Two shoulder servos lie end to end across a robot's chest, and this part fixes both to the chest's floor; we make 300 robots a year. From the chest's centre line, with y backwards and heights above the floor, the servos' cradles offer flat faces at y = −11 mm with 2 mm pins at x = ±7, 5.5 and 13.5 mm up, their lower edges are 2 mm above the floor, and the floor has four 2 mm pins at x, y = ±4. If both arms jam the same way, the servos together bring 0.354 N m about a fore-aft axis, and in front of the cradles the moving yokes sweep to within 17.6 mm of the centre line.

The torque acts in the plane of the cradles' faces, so an upright plate against them takes it edge-on, where even thin sheet is stiff. One bend turns that plate into an angle with a foot on the floor. It is 1 mm aluminium 5052-H32, cut by laser, with eight 2.2 mm holes.

It is 28 mm wide. That ties both cradles to one plate and leaves 3.6 mm to the sweeping yokes on each side. It stands 17 mm high and reaches 19.5 mm fore and aft. The foot is 1 mm thick under a 2 mm gap, so the cradles clear it by 1 mm.

The floor pins feel the torque as pull: 354 N mm over their 8 mm spacing is 44 N, or 22 N on each of two pins. Whether the pins hold that pull is to be tested.

CAD program (CadQuery, mm):

```python
"""Chest angle. Stands on the chest's floor and carries both roll cradles. Its origin lies on the chest's centre line, 23.5 below the floor's upper face."""

import cadquery as cq

SHEET, BEND_R = 1, 1
WIDTH, END_R = 15, 3  # width of the cradles' strip, and radius of this part's corners
GRID = 8
HOLE = 2.2
HALF = GRID / 2
CRADLE_FOOT = 27
CRADLE_BACK = 12
CRADLE_ROWS = [HALF - k * GRID for k in range(4)]
YOKE_WEB = 22.5
ANGLE_W = 28  # bears both arms' stall torque
ROLL_X, ROLL_Y, ROLL_Z = CRADLE_FOOT, 1, 33  # the two roll servos lie foot to foot in the chest
ANGLE_PINS = [(s * (ROLL_X + CRADLE_ROWS[-1]), ROLL_Z + v) for s in (-1, 1) for v in (-HALF, HALF)]

front, floor, top = ROLL_Y - CRADLE_BACK - SHEET, YOKE_WEB + SHEET, ROLL_Z + WIDTH / 2
bend = BEND_R + SHEET

angle = (
    cq.Workplane("YZ")
    .moveTo(front, top)
    .lineTo(front, floor + bend)
    .tangentArcPoint((front + bend, floor), relative=False)
    .lineTo(WIDTH / 2, floor)
    .lineTo(WIDTH / 2, floor + SHEET)
    .lineTo(front + bend, floor + SHEET)
    .tangentArcPoint((front + SHEET, floor + bend), relative=False)
    .lineTo(front + SHEET, top)
    .close()
    .extrude(ANGLE_W / 2, both=True)
    .edges("(>Z and |Y) or (>Y and |Z)")
    .fillet(END_R)
)
angle = (
    angle.copyWorkplane(cq.Workplane("XZ", origin=(0, front, 0)))
    .pushPoints(ANGLE_PINS)
    .hole(HOLE, SHEET)
)
angle = (
    angle.copyWorkplane(cq.Workplane("XY", origin=(0, 0, floor + SHEET)))
    .rarray(GRID, GRID, 2, 2)
    .hole(HOLE, SHEET)
)

result = angle
```
